- Covers the opening through which a mechanic reaches three water filters in the flank of a cleaning robot.
- Opening: 188 mm long, 130 high, in a white plastic shell.
- The shell around it is not flat. It curves along its length, and toward the foot it swells outward by about 27 mm over 64 mm of height; this swelling runs lower toward the rear.
- Fixing points: two M5 threads behind the shell, 108 mm each side of the opening's middle and 55 mm above it. The shell has holes there. Thumb screws, no tools.
- No load but a hand's push. It should shed splashes and wiping water.
- The body's look matters: no gaping edges.
- 300 a year.

A flat lid would stand off this shell, which curves in two directions, so the door repeats the skin. It is vacuum formed from white ABS like its surroundings; at 300 a year a simple forming tool pays, and an injection mould doesn't.

The door lies outside the shell and laps over the opening: 244 × 150 mm, so 28 mm at each end and 10 above and below. Lapping hides the cut edge, and needs no narrow gap between two formed parts that scatter in size. The inner face is formed 0.4 mm clear of the shell. Left open along the top, this gap would let water that runs down the shell get behind the door and, 10 mm lower, into the opening. So a self-adhesive strip of soft closed-cell foam, 230 mm long, 6 wide and 1 thick, is stuck to the inner face, 2 mm below the top edge and 2 mm above the opening. It fills a gap of up to 1 mm, which leaves 0.6 for the scatter of the two formed parts, and it can't lift the edge between the screws by more than that 0.6. Its ends reach nearly 4 mm past the screw holes. Water that rounds them runs down behind the end laps, 21 mm outside the opening, and out at the foot.

The wide end laps give room for the screws, 14 mm outside the opening and 14 mm inside the door's edge. Both holes are 6.5 mm for M5, which takes up the scatter of the threads behind. Two screws near the top are enough, as the curved wall stiffens the lower half. The wall is 3 mm and the corners have 12 mm radii.

The part in CadQuery (millimetres):

```python
"""Filter door. It laps over the doorway all round.

The origin is on the floor, in the robot's middle plane; the front is -y, the robot's left +x, and z points up.
The doorway is in the left flank, with its middle at y = 28, z = 369.
"""

import math
import cadquery as cq

SIDES = (-1, 1)
WALL = 4
SHELL_HOLE = 6.5
SEAM_Y = -100
SHELL_Z1 = 1068
HEAD_HALF = 252
BODY_BACK = 500
TAPER = 1.7
BACK_N = 4
FLARE, SHOULDER_Z, SHOULDER_H, SHOULDER_DROP, SHOULDER_RUN = 27, 358, 64, 62, 200
FLARE_ROWS, TOWER_ROWS = tuple(range(170, 411, 15)), (410, 1105)
HANGING_DROP = 32
DOOR_Y = 28
DOOR_Z = 369
DOOR_W = 244
DOOR_H = 150
DOOR_T = 3
DOOR_PLAY = 0.4  # along the top a strip of soft foam, 1 thick, fills it
DOOR_SCREW_PITCH = 216
STOUT = 4
SHELF_Z = 460


def tan(degrees):
    return math.tan(math.radians(degrees))


def ease(t):
    t = min(max(t, 0), 1)
    return t * t * (3 - 2 * t)


def oval(angle, half, length, n, z):
    """A point of a plan outline. Angle 0 is straight ahead, 90 the widest line on +x."""
    s, c = math.sin(math.radians(angle)), math.cos(math.radians(angle))
    r = (abs(s) ** n + abs(c) ** n) ** (-1 / n)
    return cq.Vector(half * r * s, SEAM_Y - length * r * c, z)


def body_point(angle, z):
    """The rear half of the white body: a tapering tower that flares over a shoulder into its foot."""
    grow = (SHELL_Z1 - z) * tan(TAPER)
    along = (oval(angle, HEAD_HALF, BODY_BACK, BACK_N, z).y - SEAM_Y) / SHOULDER_RUN
    foot = ease((SHOULDER_Z - SHOULDER_DROP * (1 - math.exp(-along ** 2)) - z) / SHOULDER_H + 0.5)
    return oval(angle, HEAD_HALF + grow + FLARE * foot, BODY_BACK + grow, BACK_N, z)


def outward(angle, z):
    around = body_point(angle + 0.01, z) - body_point(angle - 0.01, z)
    up = body_point(angle, z + 0.5) - body_point(angle, z - 0.5)
    return around.cross(up).normalized()


def row(angles, z, depth):
    """Points of a level section that lie depth under the skin."""
    ways = [outward(a, z) for a in angles]
    return [body_point(a, z) - cq.Vector(n.x, n.y, 0) * (depth / (1 - n.z ** 2)) for a, n in zip(angles, ways)]


def half_ring(z, depth, overrun):
    """The rear half of a level section, run on straight past the widest line."""
    points = row([90.02, *range(96, 265, 6), 269.98], z, depth)
    near = row((90.3, 269.7), z, depth)
    start, end = (near[0] - points[0]).normalized(), (points[-1] - near[1]).normalized()
    step = (points[1] - points[0]).Length
    curve = cq.Edge.makeSpline(
        points, tangents=[start * step, end * step], parameters=list(range(len(points))), scale=False
    )
    straights = cq.Wire.makePolygon([
        points[-1],
        points[-1] + end * (overrun / abs(end.y)),
        points[0] - start * (overrun / abs(start.y)),
        points[0],
    ])
    return cq.Wire.assembleEdges([curve, *straights.Edges()])


def half_body(depth):
    """One solid from two lofts that follow one another, shut by two flat ends."""
    flare, tower = [
        cq.Workplane(obj=cq.Solid.makeLoft([half_ring(z, depth, 30 + depth) for z in rows], len(rows) == 2))
        for rows in (FLARE_ROWS, TOWER_ROWS)
    ]
    faces = flare.faces("not >Z").vals() + tower.faces("not <Z").vals()
    return cq.Workplane(obj=cq.Solid.makeSolid(cq.Shell.makeShell(faces)))


def side_spot(y, z):
    """A place on the left flank of the body: z points out of it, y up along it."""
    low, high = 90, 135
    for _ in range(30):
        middle = (low + high) / 2
        low, high = (middle, high) if body_point(middle, z).y < y else (low, middle)
    n = outward(low, z)
    return cq.Plane(body_point(low, z), cq.Vector(0, 0, 1).cross(n), n)


DOOR_SPOTS = [side_spot(DOOR_Y + side * DOOR_SCREW_PITCH / 2, SHELF_Z - STOUT - HANGING_DROP) for side in SIDES]

door_outline = (
    cq.Workplane("YZ")
    .center(DOOR_Y, DOOR_Z)
    .rect(DOOR_W, DOOR_H)
    .extrude(400)
    .edges("|X")
    .fillet(12)
)

door = half_body(-DOOR_PLAY - DOOR_T).intersect(door_outline).cut(half_body(-DOOR_PLAY))
for place in DOOR_SPOTS:
    door = door.cut(cq.Workplane(place).circle(SHELL_HOLE / 2).extrude(2 * WALL, both=True))

result = door
```
